- Anchors the safety wire of a hanging stage light, so that a fall is caught by the housing and not by its thin rear panel.
- An M8 eye bolt comes through the panel from outside. Its thread reaches 11.5 mm past the panel's inner face.
- Inside, the housing has two aluminium ledges directly under the panel, each 4.5 mm thick. The gap between them is 44 mm, and the side walls behind them are 60.4 mm apart. Along each wall runs a channel for the end plates' screws. The two channels are 49 mm apart and leave a slot 6 mm high between themselves and the ledges.
- The part can be slid in from the housing's open end.
- Shock load: 1,700 N, straight out through the panel.
- Indoor use, but it must not rust over years in store.
- One per light, 2,000 a year.

The part is a large slot nut. It is 58 mm long, so its ends reach behind both ledges with 7 mm of bearing on each. The middle 43 mm stands up between them to meet the panel, so tightening the eye clamps the panel firmly.

Each ledge takes 850 N, about 25.5 mm from the centre. Across the M8 hole the bar is 20 mm wide and 10 thick: 850 × 25.5 / (12 × 10² / 6) = 108 MPa, against 235 for S235 steel. The ends are rebated by the ledges' 4.5 mm and keep 5.5 mm, where the stress is about 34 MPa. That also lets them slide in between the ledges and the screw channels, with 0.5 mm to spare in the 6 mm slot. Ten millimetres also gives the M8 thread more than its own diameter in length.

I saw it from 20 × 10 flat bar, mill both open rebates in one set-up, tap it through, tumble it and zinc plate it.

The part in CadQuery (millimetres):

```python
"""Eye plate. A slot nut; z = 0 bears on the rear panel."""

import cadquery as cq

LEDGE_T = 4.5
LEDGE_Z = 22
PLATE_PLAY = 0.5
EYE_PLATE = (58, 20, 10)

plate = (
    cq.Workplane("XY", origin=(0, 0, -EYE_PLATE[2]))
    .rect(*EYE_PLATE[:2])
    .extrude(EYE_PLATE[2] - LEDGE_T)
    .faces(">Z")
    .workplane()
    .rect(2 * (LEDGE_Z - PLATE_PLAY), EYE_PLATE[1])
    .extrude(LEDGE_T)
    .faces(">Z")
    .workplane()
    .hole(8)
)

result = plate
```
